The rotor core of a servo motor is built from sheets, 160 in each 80 mm core, or 320,000 a year. They sit on a shaft ground to 24.06 h6 with a keyway 4 wide and 1.8 deep. Outside, they carry two rows of eight arc magnets, each 33° wide, 3 thick and 21 mm in inner radius. The rows must stand 7.5° apart to cancel cogging, and each magnet must find its place by itself while its adhesive cures. The core passes 6 Nm at peak, reversing, at up to 5,000 rpm, and must not work loose on its key.

At 320,000 a year the sheet is stamped, from 0.5 mm M400-50A. A compound die cuts bore, key and outline in one stroke, so they run true to each other.

The bore is 24 ± 0.03. On the ground seat that is between 0.017 and 0.09 tight, so friction holds the core and the key only clocks it. The key is 3.9 wide and stands 1.6 into the bore, clear of the keyway's floor.

Eight nibs, 4.2 wide and 0.8 high, rise from the 42 mm outside. The gap between two magnets is 12°, or 4.4 mm, so each magnet drops in with about 0.1 on each side.

The whole set of nibs is turned 3.75° from symmetry about the key. Half of the sheets are mounted turned over, which puts their magnets 3.75° the other way. That makes the 7.5° step with a single die.

The part in CadQuery (millimetres):

```python
"""Rotor lamination."""

import math
import cadquery as cq

SLOTS = 12
SHEET_T = 0.5
CORE_D, CORE_BORE, POLES, NIB_W, NIB_H = 42, 24, 8, 4.2, 0.8
CORE_KEY_W, CORE_KEY_DEPTH = 4, 1.8
MAGNET_ROWS = 2
SKEW = 360 / math.lcm(SLOTS, POLES) / MAGNET_ROWS

nib = (
    cq.Workplane("XY")
    .box(2 * NIB_H, NIB_W, SHEET_T, centered=(True, True, False))
    .edges("|Z")
    .fillet(0.3)
)
nibs = (
    cq.Workplane("XY")
    .polarArray(CORE_D / 2, 180 / POLES + SKEW / 2, 360, POLES)
    .eachpoint(lambda loc: nib.val().moved(loc))
)

key = (
    cq.Workplane("XY")
    .box(CORE_KEY_W - 0.1, 2 * CORE_KEY_DEPTH - 0.4, SHEET_T, centered=(True, True, False))
    .edges("|Z")
    .fillet(0.3)
    .translate((0, CORE_BORE / 2, 0))
)

lamination = (
    cq.Workplane("XY")
    .circle(CORE_D / 2)
    .circle(CORE_BORE / 2)
    .extrude(SHEET_T)
    .union(nibs)
    .union(key)
)

result = lamination
```
